- A small depth camera looks through a robot's chest at the floor ahead. This part holds it at the right angle.
- Datum: top face of the shoulder frame, on the centreline, straight above the arms' axis; x left, y back, z up (mm).
- Frame: M4 threads at (±40, -26); its front edge is at y -36.
- Camera: 60 wide, 17 high, 11 deep, 20 g. Front face centre at (0, -62, -18), looking forward and 30 degrees down. M3 threads in its back at ±22.5 across, at mid height. Its plug enters from the left.
- Neck flange: 64 mm across, 5 high, on the frame, centred at y 5; a sensor comes up at y -22.
- Torso shell's inside: y about -64 at z 2 and -68 at z -11.
- The angle must hold while the robot drives over sills.
- 300 a year.

The camera hangs in front of the frame and below its top, close behind the shell. A strip that lies on the frame, runs forward over its edge and is bent back under itself reaches that place with one bend.

The bend turns 120 degrees, so the flange faces forward and 30 degrees down, and the camera screws flat against it from behind. The angle then comes from the bend alone, with nothing to slip. The bend's nose ends at about y -58, some 6 mm from the shell.

With a 20 g camera, 2 mm of aluminium 5052 is ample. The strip is 96 mm wide so that its two M4 screws stand either side of the neck.

Between them a notch, 62 mm wide and open to the back, clears the neck flange and the sensor. It leaves two legs of 17 mm. The blank is laser-cut, bent and tumbled.

The model, in OpenSCAD:

```openscad
/* Depth camera bracket. It lies on the shoulder frame, before the neck, and is bent back under itself.

Here z is counted from the floor: the brief's datum, the frame's top face, is at z = FRAME_TOP. x and y are the brief's. */

$fn = 96;
eps = 0.01;

CLEAR_3 = 3.4;  // clearance holes
CLEAR_4 = 4.5;
FRAME_TOP = 1188;
DEPTH_CAMERA = [60, 17, 11];
DEPTH_Y = -62;
DEPTH_Z = 1170;
DEPTH_DIP = 30;  // it sees the floor from 0.7 to 2.5 m before the nose
DEPTH_SCREWS = [[-22.5, 0], [22.5, 0]];
DEPTH_BRACKET_T = 2;
DEPTH_BRACKET_FEET = [[-40, -26], [40, -26]];

t = DEPTH_BRACKET_T;
x = DEPTH_BRACKET_FEET[1][0];
y = DEPTH_BRACKET_FEET[1][1];
level = FRAME_TOP + t / 2;
flange = -DEPTH_CAMERA[2] - t / 2;  // the flange's middle, from the depth camera's face

// The middle line's lower end and its corner, as [y, z]
turn = 90 + DEPTH_DIP;
normal = [cos(90 + turn), sin(90 + turn)];
end = [DEPTH_Y, DEPTH_Z] + flange * normal - 10 * [cos(turn), sin(turn)];
corner_y = end[0] - (level - end[1]) * tan(DEPTH_DIP);


function arc(centre, r, from, to, steps = 32) =
    [for (i = [0:steps]) let (a = from + (to - from) * i / steps) centre + r * [cos(a), sin(a)]];


// Sheet of thickness t, bent to an inner radius of t
module folded() {
    centre = [corner_y + 1.5 * t * tan(turn / 2), level - 1.5 * t];
    rotate([90, 0, 90])
        linear_extrude(2 * (x + 8), center = true)
            polygon(concat(
                [[y + 8, level + t / 2]],
                arc(centre, 2 * t, 90, 90 + turn),
                [end + normal * t / 2, end - normal * t / 2],
                arc(centre, t, 90 + turn, 90),
                [[y + 8, level - t / 2]]
            ));
}


// Holes to a depth on each side of the XY plane
module pierce(d, points, depth) {
    for (p = points)
        translate(p) cylinder(d = d, h = 2 * depth, center = true);
}


// The depth camera's face
module depth_face() {
    translate([0, DEPTH_Y, DEPTH_Z]) rotate([90 + DEPTH_DIP, 0, 0]) children();
}


difference() {
    folded();
    translate([0, y, FRAME_TOP - eps])
        linear_extrude(t + 2 * eps)
            offset(r = 4) square([2 * x - 18 - 8, 28 - 8], center = true);
    translate([0, 0, level]) pierce(CLEAR_4, DEPTH_BRACKET_FEET, t);
    depth_face() translate([0, 0, flange]) pierce(CLEAR_3, DEPTH_SCREWS, t);
}
```
